A hand lever, 8 mm thick, works a high-voltage switch from the front of its cell. Two of these lugs, one on either side, carry its pivot pin and let staff lock it at both ends of its 90° throw.

All sizes are from the pivot axis. The pin is 12 mm. The cell's front sheet, of 2 mm steel, holds the lug and lies 45 mm behind. The lever has a locking hole 35 mm from the pivot: straight above it in one end position, straight out from the sheet in the other. Padlock shackles and lock bolts are 8 mm.

Somebody will pull at a locked lever: 250 N at 255 mm. That puts 1820 N on the shackle, shared by the two lugs. On half of the levers a key lock is welded to one lug, at the outer hole. Its bolt ends inside the lever, so that lug takes the 1820 N alone. We need 480 a year.

A padlock puts 910 N on each lug, a key lock's bolt 1820 N on one. The worst case is that bolt in the outer hole, 80 mm from the weld. Without the pivot pin's relief it gives 1820 x 80 = 146 N m on a root 78 mm long and 4 mm thick, or 36 MPa. So 4 mm S235 is ample, and the long root spreads the load into the front sheet.

The plate has a 12.4 mm hole for the pin and two of 9 mm for the lock, one above the pivot and one out in front, both at 35 mm. At least 8.5 mm of metal stays round the lock holes towards the edge. The free corners are rounded, 40 mm above and 15 mm below, because hands pass here.

It is a flat laser-cut part with no bends, tumbled to take off the burr. It is powder coated after welding, with the pin hole masked so that coating does not bind the pin.

CAD program (build123d, mm):

```python
"""Lever lug. With a padlock hole for each end of the lever's throw."""

from build123d import *

PIN_D = 12
LEVER_OUT = 45
LUG_T = 4
PADLOCK_R = 35
KEY_BOLT_D = 8
X, Y, Z = Vector(1, 0, 0), Vector(0, 1, 0), Vector(0, 0, 1)
CUT = Mode.SUBTRACT


def sweep_straight(sketch, axis, start, end, mode=Mode.ADD):
    plane, way = {"X": (Plane.YZ, X), "Y": (Plane.XZ, Y), "Z": (Plane.XY, Z)}[axis]
    extrude(Pos(way * start) * plane.location * sketch, amount=end - start, dir=way, mode=mode)


def outline(points):
    """A polygon; a third number in a point rounds that corner."""
    with BuildSketch(mode=Mode.PRIVATE) as sketch:
        with BuildLine():
            Polyline([p[:2] for p in points], close=True)
        make_face()
        for u, v, radius in (p for p in points if len(p) == 3):
            fillet(sketch.vertices().sort_by_distance((u, v, 0))[0], radius)
    return sketch.sketch


def prism(axis, points, start, end, mode=Mode.ADD):
    sweep_straight(outline(points), axis, start, end, mode)


def rounds(axis, d, centres, start, end, mode=Mode.ADD):
    with BuildSketch(mode=Mode.PRIVATE) as sketch:
        with Locations(*centres):
            Circle(d / 2)
    sweep_straight(sketch.sketch, axis, start, end, mode)


def holes(axis, d, centres, start, end):
    rounds(axis, d, centres, start, end, CUT)


ORIGIN = [(0, 0)]

with BuildPart() as part:
    prism("X", [(LEVER_OUT, -30), (LEVER_OUT, 48), (-48, 48, 40), (-48, -30, 15)], -LUG_T / 2, LUG_T / 2)
    holes("X", PIN_D + 0.4, ORIGIN, -LUG_T, LUG_T)
    holes("X", KEY_BOLT_D + 1, [(0, PADLOCK_R), (-PADLOCK_R, 0)], -LUG_T, LUG_T)

result = part.part
```
